Four of these stand at the corners of a welded steel cabinet and carry a machine table.

- Lower end: rests on a steel foot plate. Upper end: carries a 50 mm square frame tube. The two faces are 542 mm apart.
- A 50 mm square rail meets its rear face and should lie flush with its sides.
- The levelling foot's axis is 70 mm in front of the post's axis and 22 mm inboard, and pushes up with 3,300 N at worst.
- A removable side panel lies flat on the outer face, held by M5 screws on that face's centre line, 64, 259 and 454 mm above the lower end. Only the outside can be reached once the frame is welded.
- Needed: 800 a year, for indoor workshops.

Square S235 tube of 50 x 50 x 3 mm matches the rails and welds to them, so the post is only sawn to 542 mm and drilled in a jig.

The load is small but off-centre. Compression gives 3,300 N over about 550 mm², or 6 MPa. If the post alone takes the foot's offset, bending adds 3,300 x 70/8,000 = 29 MPa one way and about 9 MPa the other. The total is near 45 MPa, far below the yield of 235 MPa.

The panel screws decide the holes. An M5 thread cut in a 3 mm wall has under four turns, and no nut can be held inside a closed tube. So each hole is 7 mm for a blind rivet nut, with a countersunk mouth of 10 mm that lets the nut's head lie flush and the panel lie flat. The nuts go in after powder coating.

The model, in FreeCAD:

```python
"""Frame post."""

import FreeCAD as App
import Part
from FreeCAD import Vector

RIGHT = Vector(1, 0, 0)
RIVET_NUTS, RIVET_SINK = {4: (6, 10.5), 5: (7, 11), 6: (9, 13)}, 1.5  # hole and length as set; depth of the countersunk head
TABLE_Z = 680
TABLE_T = 12
TUBE, TUBE_WALL, TUBE_R = 50, 3, 4  # welded inner frame
FRAME_LOW, FRAME_TOP = 60, TABLE_Z - TABLE_T
FOOT_PLATE_T = 16
POST_LOW, POST_TOP = FRAME_LOW + FOOT_PLATE_T, FRAME_TOP - TUBE
PANEL_SCREW_Z = (140, 335, 530)


def nutted(spot, way, m, depth):  # for countersunk rivet nuts
    d = RIVET_NUTS[m][0]
    head = d + 2 * RIVET_SINK
    down = way * -1
    sink = Part.makeCone(head / 2, d / 2, RIVET_SINK, spot, down)
    hole = Part.makeCylinder(d / 2, depth - RIVET_SINK, spot + down * RIVET_SINK, down)
    return sink.fuse(hole)


HALF_TUBE = TUBE / 2
# the holes end in the hollow of the tube
POST_HOLES = [nutted(Vector(HALF_TUBE, 0, z - POST_LOW), RIGHT, 5, HALF_TUBE) for z in PANEL_SCREW_Z]


def rounded_bar(w, length, radius):
    bar = Part.makeBox(w, w, length, Vector(-w / 2, -w / 2, 0))
    corners = [e for e in bar.Edges if e.BoundBox.ZLength > length / 2]
    return bar.makeFillet(radius, corners)


reach = POST_TOP - POST_LOW

tube = rounded_bar(TUBE, reach, TUBE_R)
tube = tube.cut(rounded_bar(TUBE - 2 * TUBE_WALL, reach, TUBE_R - TUBE_WALL))
for hole in POST_HOLES:
    tube = tube.cut(hole)

result = tube.removeSplitter()
Part.show(result)
```
